- What it does: clamps a swinging steel blade onto the square end of its shaft.
- Datum: the blade's outer face, plus outward.
- Blade: round hub of 28 mm, with a 10.2 mm square hole. The shaft's square ends 0.5 mm below the datum.
- One M6 × 20 button screw in the shaft's end draws everything together, with about 8 kN. It needs at least 9 mm of thread.
- A 2 mm washer, 22 mm across, lies under the screw's head.
- Room: up to 15 mm outward, over the screw's head.
- It swings past totes and hands, indoors. 2,400 a year.

The screw pulls at the middle of a hole, so something stiff must bridge that hole and press on the hub around it. I turn a plain disc from C45 bar and blacken it. It needs no second clamping.

It is 28 mm across, the same as the hub, so no step is left to catch on a tote. On the area around the square hole, 8 kN presses with about 16 MPa.

With 7 mm of thickness it won't dish into the hole. It also sets the screw: 7 mm, the 2 mm washer and the 0.5 mm gap to the shaft make 9.5 mm, so the M6 × 20 has 10.5 mm left for its thread. The gap stays open, which makes sure that the force goes through the blade.

The bore is 6.6 mm, clear of the screw. The outer edge has a 1 mm chamfer, where hands and totes may brush it.

The model, in CadQuery:

```python
"""Finger collar."""

import cadquery as cq

FINGER_HUB_D = 28
FINGER_COLLAR_L = 7
CLEARANCE = {3: 3.4, 4: 4.5, 5: 5.5, 6: 6.6, 8: 9, 10: 11, 12: 13}
FINGER_SCREW_SIZE = 6

collar = (
    cq.Workplane("XY")
    .circle(FINGER_HUB_D / 2)
    .extrude(FINGER_COLLAR_L)
    .faces(">Z")
    .edges()
    .chamfer(1)
    .faces(">Z")
    .workplane()
    .hole(CLEARANCE[FINGER_SCREW_SIZE])
)

result = collar
```
